Please design the brace for one top corner of a robot's lift mast.

Take the corner where the right upright's inner face meets the underside of the top plate as datum. The upright is a steel box tube with 3 mm wall, and this face is 60 mm deep from front to back. The top plate is 12 mm steel and runs level across to the other upright, 120 mm away. A 10 mm steel plate closes the front of the mast, and the rear is open.

If the lift runs against its upper buffer, it pushes the top plate up with as much as 7 kN. Assume that this corner passes half of that into the upright. The mast is painted as one piece and works indoors. One per robot, 100 a year.

Half of 7 kN has to pass from a level plate into an upright face, so a flat web across the corner is the direct path. It is laser-cut from 6 mm S235, the same kind of steel as the mast, then welded in and powder coated with it.

The web runs 62 mm along the top plate and 34 mm down the upright. The cropped inner corner leaves 28 mm of that shorter edge on the upright, and 3,500 N over 28 x 6 mm is 21 MPa in shear. It takes up about half of the 120 mm between the uprights and leaves the rest open.

The sloping edge doesn't run out to points. It ends in a 6 mm high nose under the plate and a 6 mm wide foot at the upright, which leaves metal for the weld to end on. The inner corner is cropped by 6 mm along both edges. A square one would foul the weld between the upright and the top plate, a fillet of 3 to 4 mm on the tube's 3 mm wall. Two 4.5 mm holes are drilled near the corner.

The part in CadQuery (millimetres):

```python
"""Cap gusset, drawn in the robot's coordinates: z is up and the front is -x.

The brief's corner is the line y = -170, z = 1700; the upright's face runs from x = -62 at the front plate to x = -2 at the open rear.
"""

import cadquery as cq

CLEARANCE = {3: 3.4, 4: 4.5, 5: 5.5, 6: 6.6, 8: 9, 10: 11, 12: 13.5}
MAST_Y, MAST_TOP = -230, (1700, 1712)
UPRIGHT_OFFSET = 80
TUBE_WIDE = 40


def about(middle, half):
    return middle - half, middle + half


UPRIGHT_Y = about(MAST_Y, UPRIGHT_OFFSET)

y, top = UPRIGHT_Y[1] - TUBE_WIDE / 2, MAST_TOP[0]
gusset = (
    cq.Workplane("YZ")
    .workplane(offset=-54)
    .polyline([(y - 6, top), (y - 62, top), (y - 62, top - 6), (y - 6, top - 34), (y, top - 34), (y, top - 6)])  # cropped to clear the weld in the corner
    .close()
    .pushPoints([(y - 22, top - 9), (y - 18, top - 20)])
    .circle(CLEARANCE[4] / 2)
    .extrude(6)
)

result = gusset
```
